- Closes the belt drive on one side of a welding robot's forearm.
- Datum: the wrist's bend axis, on the forearm's flat side face.
- That face is a long oval, with a radius of 47 mm about the bend axis and about the motor axis 170 mm behind it.
- Two openings break it: a round recess, 80.6 mm across, about the bend axis, and a motor window, 62 mm wide, from 95 to 198 mm behind that axis.
- Two pulleys turn on these axes. Their flanges are 36 mm across and end 19 mm above the face; hubs and shafts end at 25 mm. The belt is 9 mm wide.
- Screw heads of the motor's plate stand 7 mm high, 37 mm to either side of the motor axis.
- The cover comes off whenever the belt is tensioned, from outside, with the arm in place.
- Hot spatter and dust land on it, and the drive must stay sealed.
- 40 a year.

Spatter would burn into a plastic cover, and 40 a year won't pay for a die. So it is sand cast in A356 over a core, with walls of about 4 mm. Four millimetres of extra stock on the joint face hold the runner, and go when the face is milled flat for liquid gasket.

The cover has two steps. A low rim, 12 mm high, follows the oval and is 8 mm deep inside, 1 mm more than the motor plate's screw heads. A narrower crown rises from it to 32 mm over the pulleys. Its roof is 5 mm thick, and leaves 2 mm above the shaft ends. The crown's flanks lean by 14°, so pattern and core draw easily.

The step leaves the rim open for five M3 screws, which a driver reaches straight from outside. Their heads sit 3 mm deep, level with the rim, where spatter can't build up round them. Each screw has a boss inside, which tapers from 8.7 mm under the rim's roof to 8.3 mm at the joint face.

The front screw, 43.5 mm from the bend axis, needs more than the rim. There its 6 mm seat would run into the rounded edge, which would leave a lip of 0.7 mm at most and bare the head's outer side to spatter. The recess in the forearm's face keeps the screw from moving inward. So the rim has a round pad about this screw, 12.8 mm across at the joint face, which leaves a wall of 3 mm round the head. The pad stands 0.5 mm higher than the rim, so this one head sits 3.5 mm deep, 0.5 mm below the pad's top. The pad reaches 2.9 mm past the edge of the forearm's face.

The model, in CadQuery:

```python
"""J6 cover."""

import math
import cadquery as cq

DRAFT = 1.5
M3_CLEARANCE, M3_COUNTERBORE = 3.4, 6


def polar(radius, angle, about=(0, 0)):
    return about[0] + radius * math.cos(math.radians(angle)), about[1] + radius * math.sin(math.radians(angle))


COVER_WALL, COVER_STOCK = 4, 4  # the stock on a cover's joint face holds its runner
FORK_R = 47
J6_BELT = 170
COVER_SPOTS = [(43.5, 0), (-65, -41), (-65, 41), *(polar(41, a, (-J6_BELT, 0)) for a in (155, 205))]  # about the bend axis
BELT_COVER_H, BELT_ROOM_H, COVER_RIM = 32, 27, 12
COVER_PLAN = (FORK_R, FORK_R)  # radii at the far end of the belt and at the bend axis
J6_CROWN, CROWN_DRAFT = (34, 32), 14


def shrunk(radii, by, level):
    """The outline of a band drawn anticlockwise round the two belt ends."""
    far, near = (radius - by for radius in radii)
    c = (far - near) / J6_BELT
    s = math.sqrt(1 - c**2)
    return (
        cq.Workplane("XY", origin=(0, 0, level))
        .moveTo(-J6_BELT + far * c, -far * s)
        .lineTo(near * c, -near * s)
        .threePointArc((near, 0), (near * c, near * s))
        .lineTo(-J6_BELT + far * c, far * s)
        .threePointArc((-J6_BELT - far, 0), (-J6_BELT + far * c, -far * s))
        .close()
    )


# Lies on z = 0 about the bend axis.
rim = (
    shrunk(COVER_PLAN, -0.5, -COVER_STOCK)
    .extrude(COVER_RIM + COVER_STOCK, taper=DRAFT)
    .faces(">Z").edges().fillet(3)
)
# pad round the front screw, whose seat would break through the rim's edge
pad = (
    cq.Workplane("XY", origin=(0, 0, -COVER_STOCK))
    .pushPoints(COVER_SPOTS[:1])
    .circle(13 / 2)
    .extrude(COVER_RIM + 0.5 + COVER_STOCK, taper=DRAFT)
    .faces(">Z").edges().fillet(0.4)
)
crown = (
    shrunk(J6_CROWN, 0, COVER_RIM - 1)
    .extrude(BELT_COVER_H - COVER_RIM + 1, taper=CROWN_DRAFT)
    .faces(">Z").edges().fillet(6)
)
body = rim.union(pad).union(crown)

rim_room = (
    shrunk(COVER_PLAN, COVER_WALL - 0.5, -COVER_STOCK)
    .extrude(COVER_RIM - COVER_WALL + COVER_STOCK, taper=DRAFT)
    .faces(">Z").edges().fillet(1)
)
crown_room = (
    shrunk(J6_CROWN, COVER_WALL - 0.5, COVER_RIM - COVER_WALL - 1)
    .extrude(BELT_ROOM_H - COVER_RIM + COVER_WALL + 1, taper=CROWN_DRAFT)
    .faces(">Z").edges().fillet(2)
)
# bosses, narrowing downwards
bosses = (
    cq.Workplane("XY", origin=(0, 0, BELT_COVER_H))
    .workplane(invert=True)
    .pushPoints(COVER_SPOTS)
    .circle(10 / 2)
    .extrude(BELT_COVER_H + COVER_STOCK, taper=DRAFT)
)
core = rim_room.union(crown_room).cut(bosses)

# joint face
stock = cq.Workplane("XY", origin=(-J6_BELT / 2, 0, -COVER_STOCK)).box(
    J6_BELT + 110, 112, COVER_STOCK, centered=(True, True, False)
)

# cover screws
result = (
    body.cut(core)
    .cut(stock)
    .faces(">Z")
    .workplane(origin=(0, 0, 0))
    .pushPoints(COVER_SPOTS)
    .cboreHole(M3_CLEARANCE, M3_COUNTERBORE, BELT_COVER_H - COVER_RIM + 3)
)
```
